One of two plates that carry a robot's left thigh; this one faces the other leg. It joins hip to knee and stops the knee at both ends. Datum: knee axis, y backward, z up, in mm.

- Hip block, 64 deep, from z 168.5 to 196.5: M5 threads at y ±23.5, z 187.5, and Ø6 dowels at y ±25, z 175.
- Nylon spacer, same side: M4 inserts at y ±22, z 94 and 136.
- Knee motor, same side: its Ø56 rear end stands 3.5 past the spacer and needs support.
- Knee axle, other side: six M4 screws on Ø66, the first 30° from level; a Ø56 pilot, 1.2 long, that the plate must centre.
- Buffers on the shin, 46 to 56 from the axis, must land at −1° and 87° of bend. The faces lie 10 beyond radii 20° ahead of and 111° behind straight down.
- Loads: 85 N m of fore-and-aft bending; 735 N on a buffer.
- Ten a year.

All interfaces lie in one plane, so this is a flat plate: 5 mm 7075, laser-cut, with its fits bored and reamed afterwards.

It is 56 mm wide, with a 62 × 24 mm slot to save mass. The weakest section crosses that slot and two M4 holes. Its modulus is about 1630 mm³, so 85 N m gives 52 MPa before the countersinks. The top widens to 64 mm to cover the hip block.

Two reamed holes of Ø6.02 take the dowels. Were they to carry the moment alone, 85 / 0.05 = 1.7 kN would bear on 6 × 5 mm, or 57 MPa. The M5 screws then only clamp.

Round the knee the plate is a disc of 45 mm radius. Its Ø56.04 bore supports the motor's rear end, which reaches 3.5 mm into it, and centres the axle's 1.2 mm pilot from the other side. The six axle holes are tapped, because nuts would foul the spacer.

Two lobes grow from the rim to meet the buffers. They make the plate handed: its countersinks must face outward.

CAD program (build123d, mm):

```python
"""Left inner thigh plate.

The origin lies on the knee axis; x runs forward, y up the thigh, and z toward the other leg.
Negative heights among the sizes count from the hip, THIGH above the knee.
"""

import math
from typing import NamedTuple
from build123d import *

THIGH = 251
KNEE_RANGE = 86
THREAD_PITCH = {2.5: 0.45, 3: 0.5, 4: 0.7, 5: 0.8, 6: 1.0, 8: 1.25}
CLEAR = {2.5: 2.9, 3: 3.4, 4: 4.5, 5: 5.5, 6: 6.6, 8: 9.0}
SINK = {3: 6.72, 4: 8.96, 5: 11.2}  # ISO 10642
SLIP = 0.04  # play of a pilot in its seat
DOWEL = (6, 14)
DOWEL_PLAY = 0.02
LEAD_IN = 0.4


class Actuator(NamedTuple):
    """A bought joint actuator: z runs along its axis, from the output face at 0 back to -length."""

    code: str
    gearing: str
    ratio: int
    d: float
    length: float
    grams: int
    stator: tuple  # diameter, stack
    boss: tuple  # the output's diameter, and how far it stands out of the case
    case_bolts: tuple  # thread, circle radius
    output_bolts: tuple
    sockets: float  # degrees to each side on the rim; 0: in the rear face
    torque: tuple  # N m rated, peak
    speed: int  # degrees a second


KNEE = Actuator("EC-A4315-P2-36", "planetary", 36, 56, 69.5, 485, (43, 15), (36, 6), (4, 24.5), (5, 13), 18, (25, 75), 702)
BLOCK_DEPTH = 64
BLOCK_TOP = -54.5
BLOCK_T = 28
BLOCK_SCREW_Y, BLOCK_SCREW_Z = 23.5, -63.5
BLOCK_DOWEL_Y, BLOCK_DOWEL_Z = 25, -76  # two dowels a plate take the hip's moments
THIGH_PLATE_T = 5
THIGH_PLATE_W = 56
DRUM_R = 45
DRUM_BLEND = 15
THIGH_WINDOW = (-104, 62, 24)  # middle, length, width
FRAME_SCREWS_Z = (-115, -157)
FRAME_SCREW_Y = 22
BUFFER = (10, 20)
BUFFER_AT = {-1: -19, 1: 24}  # the front and the rear buffer, in degrees behind plumb
KNEE_OVERRUN = 1  # a lobe touches so many degrees past the range
LOBE = [(0, 40), (0, 54, 1), (8, 52, 3), (20, 33), (10, 30)]  # from its face, and from the knee's axis
KNEE_SCREW_R = 33


def ring_of(radius, first=0, count=6):
    return [(radius * math.cos(a), radius * math.sin(a)) for a in (math.radians(first + 360 * k / count) for k in range(count))]


def facing(way, at):
    """The plane of a face that looks along way; its x and y are the two other axes, in their order."""
    sign, axis = (1 if way[0] == "+" else -1), "xyz".index(way[1])
    normal = Vector(*[sign * (k == axis) for k in range(3)])
    across = Vector(0, 1, 0) if axis == 0 else Vector(1, 0, 0)
    up = Vector(0, 1, 0) if axis == 2 else Vector(0, 0, 1)
    return Flank(normal * sign * at, across, up, normal)


class Flank(NamedTuple):
    """A flat side of a piece, with the two directions in which its points are given."""

    origin: Vector
    across: Vector
    up: Vector
    normal: Vector

    def spots(self, points, below=0):
        return [
            Plane(self.origin + self.across * u + self.up * v - self.normal * below, self.across, self.normal).location
            for u, v in points
        ]


class Holes(NamedTuple):
    """A pattern of holes in a face; d is the thread's size where they are tapped."""

    name: str
    face: Flank
    points: list
    d: float
    depth: float
    blind: bool = False
    tapped: bool = False
    reamed: bool = False
    counter: tuple = None  # diameter, depth
    sink: float = None

    @property
    def core(self):
        return round(self.d - THREAD_PITCH[self.d] + 1e-6, 1) if self.tapped else self.d

    @property
    def drilled(self):
        return self.depth + (2 * THREAD_PITCH[self.d] if self.tapped and self.blind else 0)


def turned(profile):
    """A solid of revolution about z, from (radius, z) points."""
    return Solid.revolve(Face(Wire.make_polygon([(r, 0, z) for r, z in profile])), 360, Axis.Z)


def drill(*patterns):
    """Cuts hole patterns from the piece that is being built."""
    for h in patterns:
        r = h.d / 2
        if h.counter:
            mouth = [(h.counter[0] / 2, 0), (h.counter[0] / 2, -h.counter[1]), (r, -h.counter[1])]
        else:
            mouth = [(h.sink / 2, 0), (r, r - h.sink / 2)] if h.sink else [(r, 0)]
        foot = [(r, -h.depth)] + ([(h.core / 2, -h.depth), (h.core / 2, -h.drilled)] if h.drilled > h.depth else [])
        tool = turned([(0, 0), *mouth, *foot, (0, -h.drilled - 0.3 * h.core * h.blind)])
        add([spot * tool for spot in h.face.spots(h.points)], mode=Mode.SUBTRACT)


def sunk(name, face, points, thread, depth):
    return Holes(name, face, points, CLEAR[thread], depth, sink=SINK[thread])


def slab(sketch, way, start, end, mode=Mode.ADD):
    """Extrudes an outline along the axis way ("x", "y" or "z") from start to end; it is drawn in the two other axes."""
    plane, sign = {"x": (Plane.YZ, 1), "y": (Plane.XZ, -1), "z": (Plane.XY, 1)}[way]
    return extrude(plane.offset(sign * start) * sketch, end - start, dir=plane.z_dir * sign, mode=mode)


def discs(d, points=((0, 0),)):
    with BuildSketch() as sketch:
        with Locations(*points):
            Circle(d / 2)
    return sketch.sketch


def outline(points):
    """A polygon; a third number rounds that corner."""
    with BuildSketch() as sketch:
        with BuildLine():
            Polyline(*[p[:2] for p in points], close=True)
        make_face()
        for x, y, *radius in points:
            if radius:
                fillet(sketch.vertices().sort_by_distance((x, y, 0))[0], radius[0])
    return sketch.sketch


def both_sides(points):
    """A right half, with its mirror image after it."""
    return points + [(-p[0], *p[1:]) for p in reversed(points)]


def keyhole(radius, width, reach, blend=0, round_end=False):
    """A disc with an arm that runs along y to reach."""
    with BuildSketch() as sketch:
        Circle(radius)
        straight = reach - math.copysign(width / 2, reach) * round_end
        with Locations((0, straight / 2)):
            Rectangle(width, abs(straight))
        if round_end:
            with Locations((0, straight)):
                Circle(width / 2)
        if blend:
            fillet(
                [v for v in sketch.vertices() if abs(abs(v.X) - width / 2) < 1e-6 and abs(math.hypot(v.X, v.Y) - radius) < 1e-6],
                blend
            )
    return sketch.sketch


def mouth(d):
    return turned([(0, 0), (d / 2 + LEAD_IN, 0), (d / 2 - LEAD_IN, -2 * LEAD_IN), (0, -2 * LEAD_IN)])


def lead_in(face, d, points=((0, 0),)):
    """Chamfers the mouths of bores in a face."""
    add([spot * mouth(d) for spot in face.spots(points)], mode=Mode.SUBTRACT)


BLOCK_BOTTOM = BLOCK_TOP - BLOCK_T
BLOCK_SCREWS = [(s * BLOCK_SCREW_Y, BLOCK_SCREW_Z) for s in (1, -1)]
BLOCK_DOWELS = [(s * BLOCK_DOWEL_Y, BLOCK_DOWEL_Z) for s in (1, -1)]
FRAME_SCREWS = [(s * FRAME_SCREW_Y, z) for s in (1, -1) for z in FRAME_SCREWS_Z]


def from_knee(points):
    return [(y, z + THIGH) for y, z in points]


def thigh_plate_holes(outer):
    face = facing("+z", THIGH_PLATE_T)
    return [
        sunk("block screws", face, from_knee(BLOCK_SCREWS), 5, THIGH_PLATE_T),
        sunk("frame screws", face, from_knee(FRAME_SCREWS), 4, THIGH_PLATE_T),
        sunk("knee actuator screws", face, ring_of(KNEE.case_bolts[1], 30), 4, THIGH_PLATE_T) if outer else Holes(
            "axle screws", face, ring_of(KNEE_SCREW_R, 30), 4, THIGH_PLATE_T, tapped=True
        ),
        Holes("dowels", face, from_knee(BLOCK_DOWELS), DOWEL[0] + DOWEL_PLAY, THIGH_PLATE_T, reamed=True),
    ]


def thigh_plate_bore(outer):
    return KNEE.boss[0] + 1 if outer else KNEE.d + SLIP


def by_buffer(way, points, turn=0):
    """An outline beside the front (-1) or rear (1) buffer, by distances from its free end and from the knee's axis."""
    return Rot(0, 0, BUFFER_AT[way] + turn) * outline([(way * (BUFFER[1] / 2 + t), -r, *rest) for t, r, *rest in points])


def knee_lobes():
    return by_buffer(-1, LOBE, -KNEE_OVERRUN) + by_buffer(1, LOBE, KNEE_RANGE + KNEE_OVERRUN)


def thigh_plate_outline(hand):
    """hand is 1 where the plate's own x runs backward."""
    head, neck = BLOCK_DEPTH / 2, THIGH_PLATE_W / 2
    with BuildSketch() as sketch:
        add(keyhole(DRUM_R, THIGH_PLATE_W, THIGH + BLOCK_BOTTOM, DRUM_BLEND))
        add(knee_lobes() if hand > 0 else knee_lobes().mirror(Plane.YZ))
        with Locations((0, THIGH)):
            add(outline(both_sides([(neck, BLOCK_BOTTOM - head + neck), (head, BLOCK_BOTTOM, 3), (head, BLOCK_TOP, 3)])))
        with Locations((0, THIGH + THIGH_WINDOW[0])):
            SlotOverall(*THIGH_WINDOW[1:], rotation=90, mode=Mode.SUBTRACT)
    return sketch.sketch


outer = False
hand = -1

with BuildPart() as plate:
    slab(thigh_plate_outline(hand) - discs(thigh_plate_bore(outer)), "z", 0, THIGH_PLATE_T)
    lead_in(facing("-z", 0), thigh_plate_bore(outer))
    drill(*thigh_plate_holes(outer))

result = plate.part
```
